This cover closes the front of a small indoor robot and is the face its users see; it bears only handling, and 4,000 a year are needed. Measured from the floor midway between the four wheels, with y rearward and z up, it stands on a tray rim at z 26.3, which is 80.6 mm wide at the front edge (y -92.7), 97.6 at y -86 and 100.6 at y -26.9; tray ribs at x ±32 stand 2 mm behind the front edge, and posts at (±34, -79) and (±24, -48.5) have cups 5.6 across with a floor 1.8 thick, its top at z 46, for 2.6 x 8 screws from below. The next cover meets it on a plane through y -42.5, z 53.5 and y -26.8, z 26.3, bearing sleeves of 9.6 mm leave sideways at y -60, z 23, the wheels begin at x ±51.5, and cables loop inside up to z 50.

Everything this cover meets comes from below or behind, so I shape it to open downward and mould it in ABS without a slide. The front and the sides lean 1° for release. The wall is 1.8 mm, which leaves 0.2 mm to the tray's locating ribs.

Four bosses, 5.4 mm at the tip, hang from the roof into the tray's cups. The screws pass 1.8 mm of cup floor and keep 6.2 mm for their thread in a 2 mm pilot. A thick boss root would sink the visible face above it, so the roof is thinned to 1.4 mm round each boss. Thin ribs, 0.95 mm at the tip, tie the two front bosses to the sides.

A notch of 5.3 mm radius in each flank clears the bearing sleeve by 0.5 mm and is open at the rim, so the cover drops on with the motors already in place. The roof rises to 58 mm, then falls toward the next cover; its underside is lowest at that seam, at z 50.4, which leaves 0.4 mm over the top of the cable loop.

The model, in CadQuery:

```python
"""Nose shell."""

import math
import cadquery as cq

WALL = 1.8
DRAFT, CORE_DRAFT = 1, 0.75  # degrees: on faces that show, and on bosses and ribs
PLAY = 0.2  # between mouldings that go into each other
LEAD_IN = 0.3
EDGE_R = 0.8
INSIDE_R = WALL / 2
SCREW_PILOT = 2
BOSS_D = 5.4
CUP_DEPTH = 1
MOAT_D, MOAT_WALL = 7.8, 1.4  # the roof is thinned round a boss's root, so that no sink shows on the gloss
WHEEL_R = 23
WHEEL_X, AXLE_Y = 62, 60
RIM_Z = 26.3  # the tray's rim, on which this shell stands
DECK_Z = 51
NOSE_Y = -92.7
HOOD_ROWS = [(-96, 48.1, 49.2, 39.8, 56), (-50.3, 49.4, 46.8, 45.2, 58)]
DECK_ROWS = [(-46, 49.6, 46.8, 45, 54.2), (-32, 49.9, 45.6, 43.8, 52.5), (-16, 50.4, 44.6, 42.8, 51.4), (4, 51.1, 44.1, 42, DECK_Z), (28, 51.6, 44, 41.6, DECK_Z), (50, 51.7, 44, 41.6, DECK_Z)]
NOSE_FACE_X, NOSE_FACE_Z, NOSE_CORNER_Y, HOOD_FRONT_Y = 40.3, 51.5, -86, -83.6
HOOD_BACK_SLOPE = 30  # degrees
FRONT_SEAM, FRONT_SEAM_LEAN = (-42.5, 53.5), 30  # y and z of its top; degrees
NOSE_RIB = 0.95
GLOSS_RIB_DRAFT = 0.5
NOSE_SCREWS = [(34, -79, 46, 55), (24, -48.5, 46, 55)]  # x, y, where boss and tower meet, and how high the pilot hole is cored
AXLE_NOTCH_R = 5.1
HEAD_Z0 = 75.2


def tan(degrees):
    return math.tan(math.radians(degrees))


def whole(half):
    """A symmetric outline from its half."""
    return [*half, *[(-x, y) for x, y in half[::-1]]]


def facet(point, normal, inset=0):
    """Plane of a flat face, its normal pointing out of the body, moved in by inset."""
    normal = cq.Vector(normal).normalized()
    return cq.Plane(origin=cq.Vector(point) - normal * inset, normal=normal)


def facet_through(a, b, c, inset=0):
    a, b, c = cq.Vector(a), cq.Vector(b), cq.Vector(c)
    normal = (b - a).cross(c - a)
    return facet(a, normal if normal.dot(a - cq.Vector(0, 0, RIM_Z)) > 0 else normal * -1, inset)


def beyond(plane):
    """All that lies outside a flat face."""
    return cq.Workplane(plane).rect(400, 400).extrude(200)


def post(d, root_z, tip_z, draft=CORE_DRAFT):
    """A round boss or cored hole on the z axis: d at its tip, wider toward its root."""
    root_r = d / 2 + abs(tip_z - root_z) * tan(draft)
    return (
        cq.Workplane("XZ")
        .polyline([(0, root_z), (root_r, root_z), (d / 2, tip_z), (0, tip_z)])
        .close()
        .revolve(360, (0, 0), (0, 1))
    )


def rib(x, y, root_z, tip_z, draft=CORE_DRAFT):
    """A rib that hangs on the z axis: x by y at its tip, wider toward its root."""
    grow = 2 * (root_z - tip_z) * tan(draft)
    return (
        cq.Workplane("XY", origin=(0, 0, root_z))
        .workplane(invert=True)
        .rect(x + grow, y + grow)
        .extrude(root_z - tip_z, taper=draft)
    )


def pilot(d, mouth_z, floor_z):
    """Cored hole for a thread-forming screw, with its lead-in."""
    mouth = d / 2 + d * tan(CORE_DRAFT)
    floor = mouth - (floor_z - mouth_z) * tan(CORE_DRAFT)
    return (
        cq.Workplane("XZ")
        .polyline([(0, mouth_z), (mouth + LEAD_IN, mouth_z), (mouth, mouth_z + LEAD_IN), (floor, floor_z), (0, floor_z)])
        .close()
        .revolve(360, (0, 0), (0, 1))
    )


def body_section(row, inset):
    y, side, shoulder, top_x, top_z = row
    outline = whole([(side + shoulder * tan(DRAFT), 0), (side, shoulder), (top_x, top_z)])
    section = cq.Wire.makePolygon([cq.Vector(x, y, z) for x, z in outline], close=True)
    return section.offset2D(-inset, "intersection")[0] if inset else section


def row_at(rows, y):
    a, b = rows
    return tuple(u + (v - u) * (y - a[0]) / (b[0] - a[0]) for u, v in zip(a, b))


def end_facets(rows, end_y, face_x, face_z, corner_y, top_y, inset):
    """The face, its top chamfer, the corner faces and the corner triangles that close the nose."""
    way = math.copysign(1, end_y)
    _, side, shoulder, _, _ = row_at(rows, corner_y)
    _, _, _, top_x, top_z = row_at(rows, top_y)
    face_y = end_y - way * (face_z - RIM_Z) * tan(DRAFT)
    planes = [facet((0, end_y, RIM_Z), (0, way, tan(DRAFT)), inset), facet_through((0, face_y, face_z), (1, face_y, face_z), (0, top_y, top_z), inset)]
    for s in (1, -1):
        face, top, corner = (s * face_x, face_y, face_z), (s * top_x, top_y, top_z), (s * side, corner_y, shoulder)
        planes += [facet_through(face, corner, (s * face_x, end_y, RIM_Z), inset), facet_through(face, top, corner, inset)]
    return planes


def nose_skin(inset=0):
    peak_y, _, _, _, peak_z = HOOD_ROWS[-1]
    back_y = DECK_ROWS[2][0]
    sections = [body_section(row, inset) for row in (HOOD_ROWS[0], row_at(HOOD_ROWS, back_y))]
    skin = cq.Workplane(obj=cq.Solid.makeLoft(sections, True))
    for plane in end_facets(HOOD_ROWS, NOSE_Y, NOSE_FACE_X, NOSE_FACE_Z, NOSE_CORNER_Y, HOOD_FRONT_Y, inset):
        skin = skin.cut(beyond(plane))
    skin = skin.cut(beyond(facet((0, peak_y, peak_z), (0, tan(HOOD_BACK_SLOPE), 1), inset)))
    return (
        skin.edges()
        .filter(lambda e: e.Center().z > inset + 1 and e.Center().y < back_y - 1)
        .fillet(INSIDE_R if inset else EDGE_R)
    )


def make_nose_shell():
    screws = [(side * x, y, seat_z, top) for x, y, seat_z, top in NOSE_SCREWS for side in (1, -1)]
    roof_z = HOOD_ROWS[-1][-1]

    room = nose_skin(WALL)
    thin_skin = nose_skin(MOAT_WALL)
    for x, y, _, _ in screws:
        room = room.union(post(MOAT_D, roof_z - 15, roof_z).translate((x, y, 0)).intersect(thin_skin))
    for x, y, seat_z, _ in screws:
        room = room.cut(post(BOSS_D, HEAD_Z0 - 10, seat_z).translate((x, y, 0)))
    x, y, seat_z, _ = NOSE_SCREWS[0]
    for rib_x in (x + 10, -x - 10):  # ribs that tie the front bosses to the sides
        room = room.cut(rib(20, NOSE_RIB, HEAD_Z0 - 10, seat_z + 2 * CUP_DEPTH, GLOSS_RIB_DRAFT).translate((rib_x, y, 0)))

    front_seam = facet((0, *FRONT_SEAM), (0, 1, tan(FRONT_SEAM_LEAN)))
    shell = (
        nose_skin()
        .cut(beyond(facet((0, 0, RIM_Z), (0, 0, -1))))
        .cut(beyond(front_seam))
        .cut(room)
    )
    for x, y, seat_z, top in screws:
        shell = shell.cut(pilot(SCREW_PILOT, seat_z, top).translate((x, y, 0)))
    axle_notches = (
        cq.Workplane("YZ")
        .center(-AXLE_Y, WHEEL_R)
        .circle(AXLE_NOTCH_R + PLAY)
        .extrude(WHEEL_X, both=True)
    )
    return shell.cut(axle_notches)


result = make_nose_shell()
```
